A gripper finger is a 3 mm plate, and its edge alone is a narrow thing to hold a cube with. We want at least 4 mm of gripping face, from a small piece fixed against the side of the fingertip.

Datum: the M3 threaded hole in the tip, x toward the end of the finger, jaw on the -y side. The finger's gripping edge is flat at y = -4 from x = -2.6 to x = 5.2, between rounded corners, and the tip ends at x = 6. Nothing may stand past the gripping edge, or the jaws won't shut on thin things. Behind the hole there is clear space as far as x = -15.

The jaw presses with up to 37 N, shared over the whole face. Pupils will scrape it along floors. Make 6,000 a year, replaceable with a screwdriver.

A flat plate lying on the fingertip adds its own thickness to the jaw. At 1.5 mm it brings the gripping face from 3 to 4.5 mm, past the 4 mm asked. It carries about a third of the 37 N, some 12 N, pressed straight into its edge, so strength doesn't decide anything.

The piece is 12 mm long and 8 mm wide, stamped from 5052-H32, with one 3.1 mm hole. That hole fits the M3 screw closely, because any slack would let the pad's edge sit proud of the finger's or behind it. It doesn't stop the pad from turning about the screw, and one degree puts the front of its edge 0.09 mm proud. So hold both edges against a flat block while you tighten the screw.

Its gripping side is straight at y = -4 from x = -2.6 to 5.2, between rounded corners, level with the finger's edge. The heel slopes away behind that flat. On the outer side the front corner has a 7 mm radius and the rear one 3.5 mm, so a scrape along the floor meets a curve and not a point. One screw frees it for replacement.

The model, in CadQuery:

```python
"""Finger pad."""

import cadquery as cq

PIVOT_HOLE = 3.1  # centres an M3 screw
PAD_W, PAD_L, PAD_T = 8, 12, 1.5
FINGER_NECK = 4.8


def claw(x, y):
    """The corners of a finger's tip about its screw: round outside, flat on the jaw's side, with a sloping heel."""
    long, wide = PAD_L / 2, PAD_W / 2
    return [(x + long, y + wide, 7), (x + long, y - wide, 0.8), (x + 3 - long, y - wide, 1), (x - long, y + wide - FINGER_NECK, 1)]


corners = [*claw(0, 0), (-PAD_L / 2, PAD_W / 2, 3.5)]

pad = cq.Workplane("XY").polyline([(x, y) for x, y, radius in corners]).close().extrude(PAD_T)
for x, y, radius in corners:
    pad = pad.edges(cq.selectors.NearestToPointSelector((x, y, PAD_T / 2))).fillet(radius)

pad = pad.faces(">Z").workplane(origin=(0, 0, 0)).hole(PIVOT_HOLE)

result = pad
```
